A drone's hatch is held open by two slotted stays, and each stay slides on a pin. Design the support that carries one pin above the deck; the same part should serve left and right.

Datum: the deck's upper face, with x from the drone's centre line. The pin is a shoulder screw with an M4 thread. Its axis runs across the drone 103 mm above the deck, and the washer under its shoulder bears on a face at x 97, with the stay on the inner side. The deck has two M4 clearance holes at x 88, 74 mm apart fore and aft and centred under the pin; screws come from below. A hatch rib passes 115 mm above the deck. An open hatch in wind pulls with 80 N along the stay, which then rises 21° from level. 200 a year.

The pull lies almost in one upright plane, so a flat web in that plane does the work, with a bent foot to hold it to the deck. I cut it from 1.5 mm 5052-H32 and fold it once. No tool is needed.

The level part of the pull is 80 x cos 21° = 75 N at 103 mm. Over the 74 mm between the foot screws that is about 104 N, which pulls on one screw and presses the foot down at the other. The upward part, 80 x sin 21° = 29 N, adds 14 N to the pulled screw, which makes 118 N. The web stands 9.75 mm outside the screws and the foot ends 8 mm inside them, so prying can raise this to 118 x 17.75 / 8 = 262 N, still little for M4. The web follows the moment of the level pull: 90 mm wide at the foot, 12 mm at the top, with a triangular window where the metal does little. It ends at 110 mm, 5 mm below the rib.

The foot turns inward and carries two M4 clinch nuts, so the screws can be driven from under the deck without holding a nut. The web is symmetrical about the pin, and one part therefore fits both sides when turned round. The pin's hole is 4.1 mm.

The model, in CadQuery:

```python
"""Stay bracket."""

import math
import cadquery as cq

ARM_Z = 484
BLOCK_H = 60
PLATE_T = 2
UPPER_Z = ARM_Z + BLOCK_H / 2
DECK_Z = UPPER_Z + PLATE_T
SHEET_T, BEND_R = 1.5, 2
WAIST = 527
RIB_X = 100
RIB_T = 3
RIB_IN = RIB_X - RIB_T
STAY_PIN = (-262, 92)
STAY_HOLE = 4.1
STAY_FOOT, STAY_FOOT_X, STAY_FOOT_PITCH = (90, 15), 88, 74
CLINCH_HOLE = 5.4


def stay_bracket():
    """The web lies on z = 0, with y up from the deck."""
    (length, width), bend, high = STAY_FOOT, SHEET_T + BEND_R, STAY_PIN[1] + WAIST - DECK_Z

    web = (
        cq.Workplane("XY")
        .polyline([
            (length / 2, bend), (length / 2, 14), (6, high + 7),
            (-6, high + 7), (-length / 2, 14), (-length / 2, bend),
        ])
        .close()
        .extrude(SHEET_T)
    )
    web = web.edges("|Z and (not <Y) and (not >Y)").fillet(10)
    web = web.edges("|Z and >Y").fillet(6)

    window = (
        cq.Workplane("XY")
        .polyline([(-29, 18), (29, 18), (0, 90)])
        .close()
        .extrude(SHEET_T)
        .edges("|Z")
        .fillet(5)
    )
    pin_hole = cq.Workplane("XY").center(0, high).circle(STAY_HOLE / 2).extrude(SHEET_T)
    web = web.cut(window).cut(pin_hole)

    # The foot and its bend, drawn in section
    outer = bend - bend * math.sqrt(0.5)
    inner = bend - BEND_R * math.sqrt(0.5)
    foot = (
        cq.Workplane("YZ")
        .moveTo(bend, 0)
        .threePointArc((outer, outer), (0, bend))
        .lineTo(0, bend + width)
        .lineTo(SHEET_T, bend + width)
        .lineTo(SHEET_T, bend)
        .threePointArc((inner, inner), (bend, SHEET_T))
        .close()
        .extrude(length / 2, both=True)
        .edges("|Y and >Z")
        .fillet(4)
    )
    clinch_holes = (
        cq.Workplane("XZ")
        .pushPoints([(s * STAY_FOOT_PITCH / 2, RIB_IN + SHEET_T - STAY_FOOT_X) for s in (-1, 1)])
        .circle(CLINCH_HOLE / 2)
        .extrude(-SHEET_T)
    )
    return web.union(foot.cut(clinch_holes))


result = stay_bracket()
```
